The floor of a robot's three-wheeled base carries everything else. Positions are from the centre between the wheels; heights are from the ground.

- Wheel mounts: three, 120 degrees apart, one at the rear. Each stands on a face at height 42, with two M5 threads 54 mm apart, 383 mm from the centre. The wheels' middle planes are at 420; the wheels are 152 mm in diameter and 40 wide.
- Lift column: two brackets, each with five M6 screws 78 mm either side of the middle, from 90 to 286 mm behind the centre. A cross stay has eight M6 screws in a row 62 mm behind it.
- Battery, computer, converter and power board also stand at height 42.
- Six pillars for the cover, each with an M5 thread, stand at height 42 too: two 183 mm in front of the centre and 150 either side of the middle, two 85 behind and 170 either side, two 260 behind and 30 either side.
- The cover leaves 290 mm from the centre on the three sides between the wheels.
- Load: robot of up to 60 kg; the arms tilt the column with about 90 N m.
- Underside at least 30 mm off the floor.
- 100 a year.

A flat plate between three wheels would be soft; a welded frame would need a jig and then a floor as well. I laser-cut one piece of 4 mm S235 and fold up its three long edges, which makes floor and frame together.

The outline is a triangle with its corners cut off at the wheels. Each fold is a wall 44 mm high from wheel to wheel. With a third of 589 N in the middle of the 727 mm between two wheels it bears 196 x 0.727 / 4 = 36 N m, or 36,000 / (4 x 44² / 6) = 28 MPa. If two folds share the column's 90 N m, they have about 63 MPa, against a yield of 235.

The folds go up, so the underside stays flat at 38 mm. The 4 mm plate holds M6 threads for brackets and stay directly, and these can be screwed down from above. The wheel mounts are screwed on from below.

The model, in build123d:

```python
"""Chassis. Its long edges are folded up into beams from wheel to wheel; the cross stay and the column's stays lead into them.

The origin is on the ground, 70 in front of the centre between the wheels (BASE_Y); y runs to the rear, z up.
"""

import math
from build123d import *

CLEAR = {2: 2.4, 2.5: 2.9, 3: 3.4, 4: 4.5, 5: 5.5, 6: 6.6, 8: 9}
SEAT_PLATE = 4
SPINE_W = 100
BASE_Y, CHASSIS_Z, CHASSIS_T, CHASSIS_SIDES, CHASSIS_RIM = 70, 42, 4, (394, 240), 44
WHEEL_D = 152
WHEEL_ANGLES = (90, 210, 330)
MOUNT_T = 22
MOUNT_SCREW = 27
HATCH_Y = (-102, 144)
LID_LAP = 22
LID_PILLARS = [(way * x, y) for way in (-1, 1) for x, y in ((150, HATCH_Y[0] - LID_LAP / 2), (170, HATCH_Y[1] + LID_LAP / 2))]
STAY_Y = (146, 370)
STAY_FLANGE = 42
STAY_EDGE = 14
CROSS_Y = (108, 144)
CROSS_BOLTS = (26, 78, 142, 206)
BATTERY = (130, 190, 92)
BATTERY_Y = 0
STRAP_FOOT = 22
COMPUTER, COMPUTER_AT = (100, 110, 52), (148, 20)
CONVERTER, CONVERTER_AT = (46, 56, 24), (122, 205)
POWER_AT = (-160, 20)
POWER_HOLES = (120, 130)
REAR_PILLARS = [(x, 330) for x in (-30, 30)]
PILLARS = LID_PILLARS + REAR_PILLARS


def facing(origin, normal, x_dir=None):
    """A place whose z axis looks along normal."""
    return Plane(origin, x_dir=x_dir or ((0, 1, 0) if abs(normal[0]) > 0.9 else (1, 0, 0)), z_dir=normal).location


def on(place, spots):
    return [place * spot for spot in spots]


def polygon(points):
    return Face(Wire.make_polygon([Vector(*p) for p in points]))


def drill(places, d, depth, blind=False, sunk=0, bore=None):
    """Holes down each place's -z: plain, with the drill's point, countersunk to a diameter, or counterbored (diameter, depth)."""
    mouth = [(sunk / 2, 0), (d / 2, (d - sunk) / 2)] if sunk else [(bore[0] / 2, 0), (bore[0] / 2, -bore[1]), (d / 2, -bore[1])] if bore else [(d / 2, 0)]
    cutter = Solid.revolve(Plane.XZ * polygon([(0, 0), *mouth, (d / 2, -depth), (0, -depth - 0.18 * d * blind)]), 360, Axis.Z)
    with Locations(*places):
        add(cutter, mode=Mode.SUBTRACT)


def down(places, depth):
    return [place * Pos(0, 0, -depth) for place in places]


def flipped(places):
    return [place * Rot(180, 0, 0) for place in places]


DOWN = (0, 0, -1)
FRONT = (0, -1, 0)
BACK = (0, 1, 0)
LEFT = (-1, 0, 0)
RIGHT = (1, 0, 0)
AXLE_Z = WHEEL_D / 2
WHEEL_DRIVES = [Pos(0, BASE_Y, 0) * Rot(0, 0, angle) * facing((CHASSIS_SIDES[0] - SEAT_PLATE, 0, AXLE_Z), RIGHT) for angle in WHEEL_ANGLES]
MOUNT_SCREWS = [facing((x, CHASSIS_Z - AXLE_Z, SEAT_PLATE - MOUNT_T / 2), FRONT) for x in (-MOUNT_SCREW, MOUNT_SCREW)]
STAY_SCREWS = {side: [Pos(side * (SPINE_W / 2 + STAY_FLANGE - STAY_EDGE), STAY_Y[0] + STAY_EDGE + k * (STAY_Y[1] - STAY_Y[0] - 2 * STAY_EDGE) / 4, CHASSIS_Z) for k in range(5)] for side in (-1, 1)}
CROSS_SCREWS = [Pos(way * x, CROSS_Y[1] - 12, CHASSIS_Z) for way in (-1, 1) for x in CROSS_BOLTS]
STRAP_SCREWS = [Pos(x * (BATTERY[0] / 2 + STRAP_FOOT - 7), BATTERY_Y + y, CHASSIS_Z) for x in (-1, 1) for y in (-15, 15)]
BATTERY_STOPS = [Pos(x, BATTERY_Y + way * (BATTERY[1] / 2 + 4.5), CHASSIS_Z) for x in (-30, 30) for way in (-1, 1)]
POWER_SCREWS = [Pos(x * POWER_HOLES[0] / 2, y * POWER_HOLES[1] / 2, 0) for x in (-1, 1) for y in (-1, 0, 1)]


def box_screws(size):
    return flipped([Pos(x * (size[0] / 2 - 10), y * (size[1] / 2 - 10), 0) for x, y in ((-1, -1), (1, 1), (-1, 1), (1, -1))])


def base_outline(wheel_side, long_side, r=0):
    """A triangle with its corners cut off where the wheels are."""
    half = (2 * long_side - wheel_side) / math.sqrt(3)
    with BuildSketch() as outline:
        Polygon(*((Pos(0, BASE_Y, 0) * Rot(0, 0, angle) * Pos(wheel_side, y, 0)).position for angle in WHEEL_ANGLES for y in (-half, half)), align=None)
        if r:
            fillet(outline.vertices(), r)
    return outline.face()


CHASSIS_SCREWS = [place * screw for place in WHEEL_DRIVES for screw in MOUNT_SCREWS] + flipped([Pos(x, y, CHASSIS_Z) for x, y in PILLARS])
BOX_SCREWS = on(Pos(*COMPUTER_AT, CHASSIS_Z), box_screws(COMPUTER)) + on(Pos(*CONVERTER_AT, CHASSIS_Z), box_screws(CONVERTER)[:2])


def angle_section(flange, wall, t):
    """Sheet that is bent once, with its heel at the origin."""
    with BuildSketch() as section:
        Polygon((0, 0), (flange, 0), (flange, t), (t, t), (t, wall), (0, wall), align=None)
        fillet(section.vertices().sort_by_distance((t, t))[0], t)
        fillet(section.vertices().sort_by_distance((0, 0))[0], 2 * t)
    return section.sketch


CHASSIS_FLAT = CHASSIS_SIDES[1] - 2 * CHASSIS_T  # where the folds begin
RIM_L = 2 * (2 * CHASSIS_SIDES[0] - CHASSIS_FLAT) / math.sqrt(3)
RIMS = [Pos(0, BASE_Y, 0) * Rot(0, 0, angle + 180) for angle in WHEEL_ANGLES]

with BuildPart() as chassis:
    extrude(base_outline(CHASSIS_SIDES[0], CHASSIS_FLAT).translate((0, 0, CHASSIS_Z)), CHASSIS_T, dir=DOWN)
    for rim in RIMS:
        heel = rim * facing((CHASSIS_SIDES[1], 0, CHASSIS_Z - CHASSIS_T), BACK, LEFT)
        extrude(heel * angle_section(3 * CHASSIS_T, CHASSIS_RIM, CHASSIS_T), RIM_L / 2, both=True)
    drill(down(CHASSIS_SCREWS, -CHASSIS_T), CLEAR[5], CHASSIS_T)
    drill(down(BOX_SCREWS, -CHASSIS_T), CLEAR[4], CHASSIS_T)
    drill(STAY_SCREWS[-1] + STAY_SCREWS[1] + CROSS_SCREWS, 6, CHASSIS_T)
    drill(STRAP_SCREWS + BATTERY_STOPS, 4, CHASSIS_T)
    drill(on(Pos(*POWER_AT, CHASSIS_Z), POWER_SCREWS), 3, CHASSIS_T)

result = chassis.part
```
